After the crossed rollers have been fed into a bearing through a 6 mm hole in the side of its outer ring, this piece closes the hole and carries the raceway across it; 6,000 a year. Counting outward from the ring's 51 mm bore, the hole opens to 8 mm across at a seat 8.5 mm out, the ring's outside, which must stay free as a pilot, lies at 9.5 mm, and a 2 mm spring pin crosses parallel to the ring's axis at 6.2 mm. Rollers of 4 mm run on a 50 mm circle in a 90 degree groove centred on the hole and push outward with up to 250 N, grease must not leak past, and the piece has to be turned to line up with the groove and be removable.

The rollers must not feel the joint, so the plug is the usual raceway steel, 100Cr6, turned, hardened and ground to the ring's curve.

A 0.6 mm head stops it at the right depth. Its chamfered corners reach 34.8 mm radius, 0.2 mm inside the pilot. Against the 250 N push outward only the pin holds, and a 2 mm spring pin shears at about 2.8 kN across two sections. The plug's pin hole sits 0.03 mm further out than the ring's, so the pin draws the head onto its seat.

A 4.8 x 0.8 O-ring lies in a groove between raceway and pin, with 0.7 mm of metal left to the raceway's relief and 0.8 mm to the pin hole. The head has a slot 0.3 mm deep in line with the raceway, to clock it, and an M3 thread for a rod that sets and pulls it. The thread's drilling runs into the pin hole, so the rod comes out before the pin goes in.

CAD program (FreeCAD, mm):

```python
"""Loading plug. Closes the rollers' way in; its flanks run on flush with the ring's raceway. Origin: the middle of its inner end; x points outward."""

import math

import FreeCAD as App
import Part
from FreeCAD import Vector

LEAD_IN = 0.3
SLIDE_PLAY = 0.01
SCREW_D, SCREW_PITCH = 3, 0.5
TAP_DRILL_D = SCREW_D - SCREW_PITCH
RING_BORE = 51
ROLLER_PCD = 50
ROLLER_D = 4
RELIEF_W, RELIEF_REACH = 1, 3.1
PLUG_D = 6
PLUG_L = 9.1
PLUG_HEAD_D, PLUG_HEAD_H, PLUG_COUNTERBORE_D = 7.8, 0.6, 8  # the head stops it flush with the raceway and stays inside the ring's 70 h7 pilot
PLUG_SLOT_W, PLUG_SLOT_DEPTH = 1, 0.3  # in line with the raceway, to clock it
PLUG_THREAD_DEPTH, PLUG_DRILL_DEPTH = 2.5, 3.5  # M3, for the rod that sets and pulls it
PLUG_ORING_BORE = 4.8
PLUG_GROOVE_X, PLUG_GROOVE_W = 3.85, 1.1  # between raceway and pin
PIN_D = 2
PIN_PCD = 63.4
PIN_DRAW = 0.03  # the plug's hole stands so much further out, so the pin draws the head onto its seat
PLUG_PIN_X = (PIN_PCD - RING_BORE) / 2 + PIN_DRAW

X_AXIS = Vector(1, 0, 0)
Z_AXIS = Vector(0, 0, 1)


def raceway(z, x=ROLLER_PCD / 2):
    """The square channel of the crossed rollers, with a grinding relief at both roots."""
    tip = ROLLER_D / math.sqrt(2)
    w = RELIEF_W / 2
    root = tip - w  # where the relief leaves the flanks
    outline = [
        (RELIEF_REACH, -w),
        (RELIEF_REACH, w),
        (root, w),
        (0, tip),
        (-root, w),
        (-RELIEF_REACH, w),
        (-RELIEF_REACH, -w),
        (-root, -w),
        (0, -tip),
        (root, -w),
    ]
    points = [Vector(x + dx, 0, z + dz) for dx, dz in outline]
    return Part.Face(Part.makePolygon(points + points[:1]))


# shaft and head, with the lead-ins at both ends
shaft_r = (PLUG_D - SLIDE_PLAY) / 2
head_r = PLUG_HEAD_D / 2
points = [
    Vector(0, 0, 0),
    Vector(0, shaft_r - LEAD_IN, 0),
    Vector(LEAD_IN, shaft_r, 0),
    Vector(PLUG_L - PLUG_HEAD_H, shaft_r, 0),
    Vector(PLUG_L - PLUG_HEAD_H, head_r, 0),
    Vector(PLUG_L - LEAD_IN, head_r, 0),
    Vector(PLUG_L, head_r - LEAD_IN, 0),
    Vector(PLUG_L, 0, 0),
]
profile = Part.Face(Part.makePolygon(points + points[:1]))
plug = profile.revolve(Vector(0, 0, 0), X_AXIS, 360)

# raceway, with the seam of the revolved channel turned away from the plug
ring_centre = Vector(-RING_BORE / 2, 0, 0)
channel = raceway(0, (ROLLER_PCD - RING_BORE) / 2).revolve(ring_centre, Z_AXIS, 360)
plug = plug.cut(channel.rotated(ring_centre, Z_AXIS, 180))

# O-ring groove
groove_start = Vector(PLUG_GROOVE_X - PLUG_GROOVE_W / 2, 0, 0)
groove = Part.makeCylinder(PLUG_D, PLUG_GROOVE_W, groove_start, X_AXIS)
groove = groove.cut(Part.makeCylinder(PLUG_ORING_BORE / 2, PLUG_GROOVE_W, groove_start, X_AXIS))
plug = plug.cut(groove)

# slot and threaded hole in the head
slot = Part.makeBox(
    2 * PLUG_SLOT_DEPTH,
    PLUG_COUNTERBORE_D,
    PLUG_SLOT_W,
    Vector(PLUG_L - PLUG_SLOT_DEPTH, -PLUG_COUNTERBORE_D / 2, -PLUG_SLOT_W / 2),
)
plug = plug.cut(slot)
head_end = Vector(PLUG_L, 0, 0)
plug = plug.cut(Part.makeCylinder(TAP_DRILL_D / 2, PLUG_DRILL_DEPTH, head_end, -X_AXIS))
plug = plug.cut(Part.makeCylinder(SCREW_D / 2, PLUG_THREAD_DEPTH, head_end, -X_AXIS))

# pin hole, with a 90 degree countersink
pin_start = Vector(PLUG_PIN_X, 0, -PLUG_D / 2)
sink_r = PIN_D / 2 + LEAD_IN
plug = plug.cut(Part.makeCylinder(PIN_D / 2, 2 * PLUG_D, pin_start, Z_AXIS))
plug = plug.cut(Part.makeCone(sink_r, 0, sink_r, pin_start, Z_AXIS))

result = plug.removeSplitter()
Part.show(result)
```
